We need a seat for a die-cast connector box on the back flange of a steel post, 120 a year. The box's back is 100 wide and 240 high, with four M6 screws at 56 × 180 about its centre, and a soft gasket under the whole back has to keep out dust and scale. From that centre, the post's outer side lies 5 mm toward the ring, and the flange runs 75 mm further that way, so much of the box hangs beyond it. A sensor lead comes out of an M12 gland hole in the flange, 30 mm toward the ring and 62 mm up. An earth bar, 16 × 90, is to be welded on 26 mm below the centre.

The gasket needs a flat, closed face under the whole box, and the flange covers less than half of it. The pad is therefore a full 100 × 240 piece of S235 flat bar. It is seal welded to the flange and overhangs the post by 55. Mild steel also takes the earth bar's weld.

Two of the four screws lie beyond the flange, so all the threads are in the pad. They are blind, so that no dust gets in along them. Ten millimetres of M6 thread, three pitches of run-out and the drill's point make 14.5, and 16 mm bar leaves 1.5 behind that. A 12 mm bar would be drilled through.

One 13.5 hole lines up with the gland hole and lets the sensor's lead into the box. The bar is sawn to length, then drilled and tapped on the welded frame.

The model, in OpenSCAD:

```openscad
// Box pad. The connector box's seat, seal welded to the post's flange all round; its threads are blind.

$fn = 96;

BOX_W = 100;
BOX_H = 240;
BOX_R = 955;
BOX_SCREWS = [56, 180];  // spacing across and up
BOX_PAD_T = 16;
BOX_PAD_TAP = 10;
LEAD_HOLE_R = 925;
LEAD_HOLE_HEIGHT = 62;
CLEARANCE_M12 = 13.5;
COARSE_M6 = [1, 5];  // pitch, tap drill
JIG_DRILL_POINT = 118;  // degrees
TAP_RUN_OUT = 3;  // pitches of drilled hole under a blind thread
eps = 0.01;

function point_length(d, angle) = d / 2 / tan(angle / 2);

module tapped_hole(d, coarse, depth, drill) {
    pitch = coarse[0];
    core = coarse[1];
    bottom = -depth - TAP_RUN_OUT * pitch;
    rotate_extrude()
        polygon([
            [0, eps],
            [0, bottom - point_length(core, drill)],
            [core / 2, bottom],
            [core / 2, -depth],
            [d / 2, -depth],
            [d / 2, eps]
        ]);
}

difference() {
    translate([-BOX_W / 2, -BOX_H / 2, -BOX_PAD_T])
        cube([BOX_W, BOX_H, BOX_PAD_T]);
    for (x = [-1, 1], y = [-1, 1])
        translate([x * BOX_SCREWS[0] / 2, y * BOX_SCREWS[1] / 2, 0])
            tapped_hole(6, COARSE_M6, BOX_PAD_TAP, JIG_DRILL_POINT);
    translate([BOX_R - LEAD_HOLE_R, LEAD_HOLE_HEIGHT, -BOX_PAD_T - eps])
        cylinder(h = BOX_PAD_T + 2 * eps, d = CLEARANCE_M12);
}
```
